The plug closes the top of a robot's neck and is the only way in for its supplies. The robot, 60 kg, is also lifted by it. One is needed a year.

Datum: centre of the underside, z up, y back. A neck ring (bore 108, outside 128) seats there with four M5 screws on a 59 mm radius, at 45° to the axes. A post 58 × 20 mm, long side along x, takes two M6 screws at x ±22.

Fittings:
- oil pressure and return: M14 × 1.5 ISO 6149 ports above and below, 19 mm hexagons
- air: one such port above
- signals: a receptacle with M24 × 1.5 thread for a 30 mm wall, flange 32 across
- lifting: a DIN 580 M12 eye, ring 54 across, which needs room to turn as it is screwed in

A fabric hood with a 146 mm rigid collar slips over the rim from above. Suit air must not leak past the rim or the screws.

A round lid with a sealed rim is a lathe job, so the plug is turned from 6061-T6 and then milled and drilled. It is 30 mm thick, as the receptacle's thread asks, and 145.8 mm across: a rim of exactly the collar's 146 would have no play to slip on.

A groove 4 mm wide and 2.3 deep at mid-height, its floor 141.2 across, holds a 3 mm O-ring. The 6 mm bevel on the top edge leads the collar on. The screw heads sit in counterbores 11 and 13 mm deep, with room for bonded seals under them.

The eye is central, so the robot's 590 N pulls straight. The receptacle stands 42 mm behind it, where the turning ring passes its body. The oil ports lie at x ±30, y −28. Their hexagons then clear both the post and the ring's bore, by about 2 mm at the bore. Each oil hole runs straight through from port to port. The air port lies in front, at y −42.

The eye's hole must stay blind, or suit air leaks up its thread. It has 21 mm of thread and is 25.4 mm deep, not counting the point, so the 3.1 mm point of a common drill leaves a floor of 1.5 mm. With 23 mm of thread it would be 27.4 mm deep, and the point would pierce the 2.6 mm left.

The part in CadQuery (millimetres):

```python
"""Neck plug. The centre of its underside is at (0, 0, 405), not at the origin."""

import math
import cadquery as cq

PITCH = {12: 1.75, 14: 1.5}
CLEAR = {5: 5.5, 6: 6.6}
CAP_HEAD = {5: (8.5, 4, 10), 6: (10, 5, 11)}  # ISO 4762: head, key, counterbore
GROOVE_W = 2
GROOVE_DEPTH = 1.2
TRUNK_M, TRUNK_STUD, TRUNK_SEAT = 14, 11, (15.8, 2.4, 15)  # ISO 6149-1 M14 x 1.5 port; its O-ring's seat: mouth, depth, angle


def polar(r, angle):
    return r * math.cos(math.radians(angle)), r * math.sin(math.radians(angle))


RING_TOP = 405
RING_SCREWS = [polar(59, 45 + 90 * k) for k in range(4)]
PLUG_D, PLUG_T, PLUG_PORTS, PLUG_AIR, PLUG_SOCKET = 146, 30, [(-30, -28), (30, -28)], (0, -42), (0, 42)  # the receptacle stands clear of the turning eye bolt
PLUG_SUNK = {5: 11, 6: 13}
PLUG_PLAY = 0.2  # the rim is so much smaller across than PLUG_D, the bore of the hood's collar
TOP_POST_SCREWS = 22


def groove(r, z, depth=GROOVE_DEPTH, width=GROOVE_W):
    """Outline points of a groove centred on z, in the order of rising z."""
    low, high = z - width / 2, z + width / 2
    return [(r, low), (r - depth, low), (r - depth, high), (r, high)]


def trunk_port():
    """An ISO 6149-1 port at the end of a drilled gallery, as a cutter that rises from its mouth at the origin."""
    mouth, deep, angle = TRUNK_SEAT
    foot, thread = mouth / 2 - deep * math.tan(math.radians(angle)), TRUNK_M / 2
    depth = TRUNK_STUD + 2.5
    return (
        cq.Workplane("XZ")
        .polyline([(0, 0), (mouth / 2, 0), (foot, deep), (thread, deep + foot - thread), (thread, depth), (0, depth)])
        .close()
        .revolve(360, (0, 0), (0, 1))
    )


r, top = (PLUG_D - PLUG_PLAY) / 2, RING_TOP + PLUG_T
ports = [*PLUG_PORTS, PLUG_AIR]

plug = (
    cq.Workplane("XZ")
    .polyline([
        (0, RING_TOP),
        (r - 2, RING_TOP),
        (r, RING_TOP + 2),
        *groove(r, top - PLUG_T / 2, 2 * GROOVE_DEPTH - PLUG_PLAY / 2, 2 * GROOVE_W),
        (r, top - 6),
        (r - 6, top),
        (0, top),
    ])
    .close()
    .revolve(360, (0, 0), (0, 1))
)

plug = (
    plug.faces(">Z").workplane(origin=(0, 0, top))
    # stays blind under the drill's point, or suit air leaks up the thread
    .pushPoints([(0, 0)]).hole(12, 21)
    .pushPoints([(0, 0)]).hole(12 - PITCH[12], 21 + 2.5 * PITCH[12])
    .pushPoints(ports).hole(TRUNK_M - PITCH[TRUNK_M])
    .pushPoints([PLUG_SOCKET]).hole(24)
    .pushPoints(RING_SCREWS).cboreHole(CLEAR[5], CAP_HEAD[5][2], PLUG_SUNK[5])
    .pushPoints([(-TOP_POST_SCREWS, 0), (TOP_POST_SCREWS, 0)]).cboreHole(CLEAR[6], CAP_HEAD[6][2], PLUG_SUNK[6])
)

port = trunk_port()
for x, y in ports:
    plug = plug.cut(port.mirror("XY").translate((x, y, top)))
for x, y in PLUG_PORTS:
    plug = plug.cut(port.translate((x, y, RING_TOP)))

result = plug
```
